- Drives a small underwater vehicle: 69 N ahead at rest, less astern, from 0.35 N m at about 7,700 rpm (0.44 N m peak). Seen from behind, the shaft turns clockwise to go ahead.
- Datum: front face of the hub on its thrust washer (10 mm outside, 5.3 mm bore), z aft.
- Shaft: 4.97 mm to z 14, then M4 to z 25, for a 5 mm locknut and a cap nut.
- Drive pin: 2 mm thick, 10 mm long, across the shaft at z 2. The locknut must press the hub on the washer, not on the pin.
- Duct round it: bore radius 32.7 at z 0, narrowing aft at 10° a side. It slides on from behind afterwards.
- Guard bars behind, from z 18.
- Sea water, with sand and odd bits of line; the outlet of the duct is 57.8 mm across.
- 1,000 a year.

Through a 57.8 mm outlet, 69 N needs a jet of 5.1 m/s. A pitch of 48 mm at 7,700 rpm advances 6.2 m/s, which leaves some slip for the blades to work with. The thrust itself needs a tank test.

I cast it in 316 by lost wax, since four twisted blades are slow to mill from solid and must resist salt and sand. Casting can't fill thin edges, so they are cast thick and milled from the back to 0.6 mm at the nose and 0.4 mm at the tail on the outer half. Polishing also balances it.

The tips are turned to the duct's 10° cone, radius 30 at mid-blade. That gives 0.96 mm of gap along the whole tip, and the duct still slides on.

The hub is 14.4 mm across and 16 mm long. Its pin slot is 4 mm deep, 1 mm more than the pin reaches, so the hub always seats on the washer. The slot's closed ends keep the pin in.

The part in CadQuery (millimetres):

```python
"""Propeller."""

import math
import cadquery as cq

duct_cone = 10  # degrees a side, inside
hub_d = 14.4
hub_round = 0.8
prop_d = 60
blades = 4
hub_len, hub_bore, prop_pitch = 16, 5, 48
blade_mid, blade_back = 9.8, 0.75  # the back's share of a section's swell
blade_rows = [(5, 3.4, 3.6, 2.2, 2.2), (9, 5.9, 2.9, 1.7, 1.7), (13, 8.4, 2.3, 1.2, 1), (17, 10.9, 1.9, 0.8, 0.5), (21, 12.4, 1.6, 0.6, 0.4),
              (24.5, 12, 1.5, 0.6, 0.4), (27.5, 10, 1.4, 0.6, 0.4), (30.5, 5.5, 1.4, 0.6, 0.4)]
pin_slot_w = 2.1
pin_slot_len = 11.2
pin_slot_depth = 4


def blade_height(angle):
    return blade_mid + prop_pitch * angle / 360


def tip_r(z):
    """The tips are turned to a cone, 0.96 inside the duct's."""
    return prop_d / 2 + (blade_mid - z) * math.tan(math.radians(duct_cone))


def foil(x, half, thick, nose_t, tail_t, least):
    """A blade's section: a cambered lens on the helicoid, with a round nose and a thin round tail. least: stock on its back makes it so thick."""
    def at_chord(y, rise):
        return y, blade_height(math.degrees(math.atan2(y, x))) + rise

    nose, tail, swell = nose_t / 2, tail_t / 2, thick - (nose_t + tail_t) / 2
    nose_stock, tail_stock = [max(0, least * math.hypot(1, prop_pitch / math.tau / math.hypot(x, half)) - t) for t in (nose_t, tail_t)]
    chord, back, face = [], [], []
    for u in (k / 8 for k in range(9)):
        core, lens, stock = nose + u * (tail - nose), swell * 4 * u * (1 - u), (nose_stock + u * (tail_stock - nose_stock)) * (2 * u - 1) ** 2
        chord.append(nose - half + u * (2 * half - nose - tail))
        back.append(at_chord(chord[-1], -core - blade_back * lens - stock))
        face.append(at_chord(chord[-1], core + (1 - blade_back) * lens))

    def rim(end, r, stock, side):
        points = [at_chord(chord[end] + side * r * reach, rise) for reach, rise in ((0.8, -(r + stock) / 2), (1, 0), (0.8, r / 2))]
        return [back[end], *points, face[end]]

    return (
        cq.Workplane("YZ", origin=(x, 0, 0))
        .spline(back)
        .spline(rim(-1, tail, tail_stock, 1))
        .spline(face[::-1])
        .spline(rim(0, nose, nose_stock, -1)[::-1])
        .wire()
        .val()
    )


def blade(least=0):
    """Before its tip is turned."""
    return cq.Solid.makeLoft([foil(*row, least) for row in blade_rows])


hub = (
    cq.Workplane("XY")
    .circle(hub_d / 2)
    .extrude(hub_len)
    .faces(">Z")
    .edges()
    .fillet(hub_round)
    .rotate((0, 0, 0), (0, 0, 1), 180 / blades)
)
tips = cq.Workplane(obj=cq.Solid.makeCone(tip_r(0), tip_r(hub_len), hub_len)).rotate((0, 0, 0), (0, 0, 1), 180 / blades)
# its closed ends keep the drive pin in
pin_slot = cq.Workplane("XY").slot2D(pin_slot_len, pin_slot_w).extrude(pin_slot_depth)

propeller = (
    hub.union(cq.Workplane("XY").polarArray(0, 0, 360, blades).eachpoint(blade()))
    .intersect(tips)
    .cut(cq.Workplane("XY").circle(hub_bore / 2).extrude(hub_len))
    .cut(pin_slot)
)

result = propeller
```
